- Closes the service opening in a plastic motor hood at the end of a camera boom. Fitters take it off to reach the motor's plugs.
- The hood's face is 92 wide and 88 high, with its upright edges rounded to 5. Datum: its lower left corner.
- Opening: 20 to 72 across, 20 to 68 up.
- Screw bosses for 2.9 mm tapping screws: 10 and 82 across, 12 and 76 up.
- Outdoors: rain and dust, no pressure, no load but handling.
- Must stay on the flat face; the upper edge is chamfered by 2.
- 12 a year.

Nothing loads this lid, so it only has to stay flat between screws 72 mm apart and survive the weather. A 2 mm plate of 5052, laser-cut, does that; no bend is needed on a flat face.

It measures 82 x 78 and overlaps the opening by 15 mm all round. Rain running down the hood then has a long way to creep behind it. It also stays 5 mm inside the face's edges, clear of the rounding and the chamfer.

The four holes are 3.4 mm for 2.9 mm screws, which forgives the small errors of a printed hood. Corners are rounded to 3 mm. The plate is tumbled so that fitters don't cut themselves, then powder coated black. There is no gasket, so it sheds rain but does not seal against a jet.

The model, in FreeCAD:

```python
"""Hood cover, as it sits on the hood, whose face lies on x = -34 and looks toward -x.
Seen from outside, the face's lower left corner is at y = 58, z = 0; across runs toward -y, and up along z."""

import FreeCAD as App
import Part
from FreeCAD import Vector

SKIN = 2
MOTOR_BOX_H = 88
HOOD_SCREWS = [(y, z) for y in (-24, 48) for z in (12, MOTOR_BOX_H - 12)]
CLEAR = {3: 3.4, 4: 4.5, 5: 5.5, 6: 6.6, 8: 9}
X = Vector(1, 0, 0)

cover = Part.makeBox(SKIN, 53 + 29, MOTOR_BOX_H - 10, Vector(-34 - SKIN, -29, 5))
corners = [e for e in cover.Edges if abs(e.CenterOfMass.x - (-34 - SKIN / 2)) < 0.01]
cover = cover.makeFillet(3, corners)

holes = [Part.makeCylinder(CLEAR[3] / 2, SKIN, Vector(-34 - SKIN, y, z), X) for y, z in HOOD_SCREWS]
cover = cover.cut(holes)

result = cover
Part.show(result)
```
